This lid closes a pulley housing and lets the driven shaft out; each cell has four, so 120 a year. Measure along the shaft from the belt's middle. The housing's face is at 28, its outline 82 x 88 with 3 mm corners, its bore 52. It has four M5 threads, 10.5 deep, on a 49.5 mm square. A 12 x 28 x 8 bearing starts at 21; a spring at the shaft's other end pushes it outward with 60 N, and its outer ring must be able to slide. The 12 mm shaft passes on through.

In two places a gearbox sits on the outside, at 36: its flange is 8 thick with holes on the same square, its pilot 49.9 across and 3 high, its screws M5 x 25, and its peak torque 10 N m. In a third a flat motor plate sits there. In the fourth nothing does, and M5 x 12 cap screws hold the lid alone.

One set of four screws can hold gearbox, lid and housing together: of 25 mm, 8 is in the flange and 8 in the lid, which leaves 9 for the thread. The torque puts only 10 / (4 x 0.035) = 71 N on each.

I mill the lid from both sides in 6061-T6 and anodise it. A 51.92 mm spigot, 7 long, centres it in the housing. The bearing's seat is bored in the spigot from 21 to 29, so the whole ring is held. After anodising it must measure 28 H7, 28.000 to 28.021, so that the ring can slide. A 22 mm hole clears the shaft and leaves a 3 mm shoulder that touches only the outer ring, where the spring pushes it.

Outside, a 50 mm square recess, 4 deep, centres the round pilot at the middle of its four sides. Round 10 mm ears at its corners take the heads of the short screws where no gearbox is fitted; 8 mm of each then reaches the thread. Between the recess and the bearing 3 mm of metal is left.

CAD program (OpenSCAD, mm):

```openscad
// Drive lid.

$fn = 96;

HOUSING_L = 82;
HOUSING_W = 72;
HOUSING_H = 88;
LID_T = 8;
EDGE_R = 3;
EDGE_CHAMFER = 2.5;
RECESS = 50;
RECESS_DEPTH = 4;
FLANGE_PCD = 70;
CAVITY_D = 52;
BEARING_IN = 21;
SHAFT_HOLE = 22;
BEARING_D = 28;
BEARING_W = 8;
LEAD_IN = 0.5;
SIDES = [-1, 1];
CLEARANCE = 5.5;   // M5
COUNTERBORE = 10;  // M5
eps = 0.01;

function four(a, b) = [for (i = SIDES, j = SIDES) [i * a, j * b]];

flange_xy = round(FLANGE_PCD / 2 * sqrt(0.5) * 100) / 100;
FLANGE_HOLES = four(flange_xy, flange_xy);

LID_FACE = HOUSING_W / 2 - LID_T;
LID_SPIGOT = CAVITY_D - 0.08;
SEAT_FLOOR = BEARING_IN + BEARING_W;

through = true;

module disc(d, z0, z1) {
    translate([0, 0, z0])
        cylinder(d = d, h = z1 - z0);
}

// The lid's plate, with its outer edge chamfered.
module plate() {
    hull()
        for (p = four(HOUSING_L / 2 - EDGE_R, HOUSING_H / 2 - EDGE_R))
            translate([p.x, p.y, LID_FACE]) {
                cylinder(r = EDGE_R, h = LID_T - EDGE_CHAMFER);
                translate([0, 0, LID_T - EDGE_CHAMFER])
                    cylinder(r1 = EDGE_R, r2 = EDGE_R - EDGE_CHAMFER, h = EDGE_CHAMFER);
            }
}

module spigot() {
    rotate_extrude()
        polygon([
            [0, BEARING_IN],
            [LID_SPIGOT / 2 - LEAD_IN, BEARING_IN],
            [LID_SPIGOT / 2, BEARING_IN + LEAD_IN],
            [LID_SPIGOT / 2, LID_FACE + eps],
            [0, LID_FACE + eps]
        ]);
}

// A bore with a lead-in at its mouth.
module seat(d, mouth, floor) {
    rotate_extrude()
        polygon([
            [0, mouth - eps],
            [d / 2 + LEAD_IN, mouth - eps],
            [d / 2 + LEAD_IN, mouth],
            [d / 2, mouth + LEAD_IN],
            [d / 2, floor],
            [0, floor]
        ]);
}

// The square register in the lid's outer face, with a round ear at each corner.
module flange_recess() {
    square(RECESS, center = true);
    for (p = FLANGE_HOLES)
        translate(p)
            circle(d = COUNTERBORE);
}

difference() {
    union() {
        plate();
        spigot();
    }
    translate([0, 0, HOUSING_W / 2 - RECESS_DEPTH])
        linear_extrude(RECESS_DEPTH + eps)
            flange_recess();
    seat(BEARING_D, BEARING_IN, SEAT_FLOOR);
    disc(SHAFT_HOLE, 0, through ? HOUSING_W : SEAT_FLOOR + 1);
    for (p = FLANGE_HOLES)
        translate(p)
            disc(CLEARANCE, LID_FACE - eps, LID_FACE + LID_T + eps);
}
```
